This part joins a folding rotor arm to the drone's body. Datum: the hinge pin's centre, x outward along the arm, z along the pin.

The body's two halves clamp a round shank of 26 mm, 36 mm deep, from their wall at x = -40. A 31 mm foam ring there is squeezed to 1.25 mm. Two opposed 4.35 mm pegs enter the shank by 2.6 mm, the last 0.6 mm of it a tapered lead-in, at x = -54.5 on left arms and -60.5 on right arms. They are turned from z about x, by +18 degrees on left arms and -18 degrees on right arms.

The arm's root is 25 mm across. It turns on a 5 mm pin in two bushes, 7 mm across and 4.2 mm long, whose 11 mm flanges seat at z = ±17. It swings 100 degrees toward +y and must stop there. In flight a sleeve of 31 mm bore covers x = 8 to 30. Wires pass through, held by a 21 x 5 mm grommet at x = -67. The rotor pulls up with 48 N at x = 317. Make 2,400 a year, one part for both sides.

Forty-eight newtons at the rotor bend the shank with 17 N m where it enters the body. With a 23 mm bore for the wires, its section modulus is 669 mm³ and the stress about 26 MPa, or at most 34 MPa in the section that the peg holes leave. At a hole's edge it peaks at about three times 26 MPa, or 78 MPa, still easy for 6061-T6, which yields at about 276 MPa. Nearly every surface is round about the arm's axis, so I turn it from bar, then mill the side open and drill. Hard anodising protects the surfaces that rub.

The trough is bored 25.1 mm, a close fit for the root. A slot of the same width opens it toward +y and ends 16 mm behind the pin, where the root's flank meets it at 100 degrees. The nose is 30.9 mm across, so the sleeve slides over it with 0.1 mm of play.

Spot faces at ±17 mm seat the bushes' flanges. A 33 mm hollow behind the hinge gives the wires room to bend, and a land bored to 20 mm grips the grommet. Both pairs of 4.5 mm peg holes are drilled in every piece, so one part serves left and right.

CAD program (FreeCAD, mm):

```python
"""Arm socket. The trough is open toward +y, where the arm folds; in flight the sleeve covers the opening from x = 8 to 30, and the rest stays open."""

import math
import FreeCAD as App
import Part
from FreeCAD import Vector

SIDES = (1, -1)  # left, right
FOLD, CANT = 100, 18  # the front arms fold downward and the rear ones upward, so that they cross
TUBE_D, TUBE_WALL = 22, 1
SOCKET_D, SOCKET_BACK, SOCKET_FRONT, SOCKET_BORE = 38, -40, 7, 23
SHANK_D, SHANK_L, PEG_HOLE = 26, 36, 4.5
PEG_DEPTHS = (14.5, 20.5)  # left arms, right arms
TROUGH_D, TROUGH_OUT, TROUGH_BACK, TROUGH_END = 25.1, 30.9, -35, 30
HOLLOW_D, HOLLOW_END, GROMMET_SEAT, GROMMET_DEPTH = 33, -12, TUBE_D - 2 * TUBE_WALL, 27
ROOT_D = 25
SLOT_END = -(ROOT_D / 2 + SOCKET_D / 2 * math.sin(math.radians(FOLD - 90))) / math.cos(math.radians(FOLD - 90))
BUSH_D = 7
CHEEK = 17
SPOT_D = 12
SEAL_GAP = 1.25


def turned(profile):
    """Revolves (radius, x) points about x."""
    points = [Vector(x, r, 0) for r, x in profile]
    section = Part.Face(Part.makePolygon(points + points[:1]))
    return section.revolve(Vector(0, 0, 0), Vector(1, 0, 0), 360)


def rod(d, z0, z1, x=0):
    cylinder = Part.makeCylinder(d / 2, abs(z1 - z0), Vector(x, 0, min(z0, z1)))
    # turn the seam away from the edges at y = 0
    return cylinder.rotated(Vector(x, 0, 0), Vector(0, 0, 1), math.degrees(math.atan2(0.6, 0.8)))


SHANK_END, SHOULDER_X, GROMMET_LAND = SOCKET_BACK - SHANK_L, SOCKET_BACK + SEAL_GAP, [SOCKET_BACK - GROMMET_DEPTH + s * 3 for s in SIDES]
SOCKET_SHANK = [(SHANK_D / 2 - 0.6, SHANK_END), (SHANK_D / 2, SHANK_END + 0.6), (SHANK_D / 2, SHOULDER_X), (SOCKET_D / 2 - 1, SHOULDER_X), (SOCKET_D / 2, SHOULDER_X + 1)]
SOCKET_NOSE = [(TROUGH_OUT / 2 - 0.8, TROUGH_END), (TROUGH_OUT / 2, TROUGH_END - 1.5), (TROUGH_OUT / 2, SOCKET_FRONT), (SOCKET_D / 2 - 1, SOCKET_FRONT)]

socket = turned([(SOCKET_BORE / 2, SHANK_END), *SOCKET_SHANK, (SOCKET_D / 2, SOCKET_FRONT - 1), *SOCKET_NOSE[::-1], (TROUGH_D / 2, TROUGH_END),
                 (TROUGH_D / 2, HOLLOW_END), (HOLLOW_D / 2, HOLLOW_END), (HOLLOW_D / 2, TROUGH_BACK), (SOCKET_BORE / 2, TROUGH_BACK),
                 (SOCKET_BORE / 2, GROMMET_LAND[0]), *[(GROMMET_SEAT / 2, x) for x in GROMMET_LAND]])

r = TROUGH_D / 2
arc = Part.Arc(Vector(SLOT_END + r, 0, r), Vector(SLOT_END, 0, 0), Vector(SLOT_END + r, 0, -r)).toShape()
sides = Part.makePolygon([Vector(SLOT_END + r, 0, -r), Vector(SLOT_END + 80, 0, -r),
                          Vector(SLOT_END + 80, 0, r), Vector(SLOT_END + r, 0, r)])
slot = Part.Face(Part.Wire([arc, *sides.Edges])).extrude(Vector(0, SOCKET_D, 0))
socket = socket.cut(slot)

socket = socket.cut(rod(BUSH_D, -SOCKET_D, SOCKET_D))
for s in SIDES:
    socket = socket.cut(rod(SPOT_D, s * CHEEK, s * SOCKET_D))
for depth, s in zip(PEG_DEPTHS, SIDES):
    hole = rod(PEG_HOLE, -SHANK_D, SHANK_D, SOCKET_BACK - depth)
    socket = socket.cut(hole.rotated(Vector(0, 0, 0), Vector(1, 0, 0), s * CANT))

result = socket
Part.show(result)
```
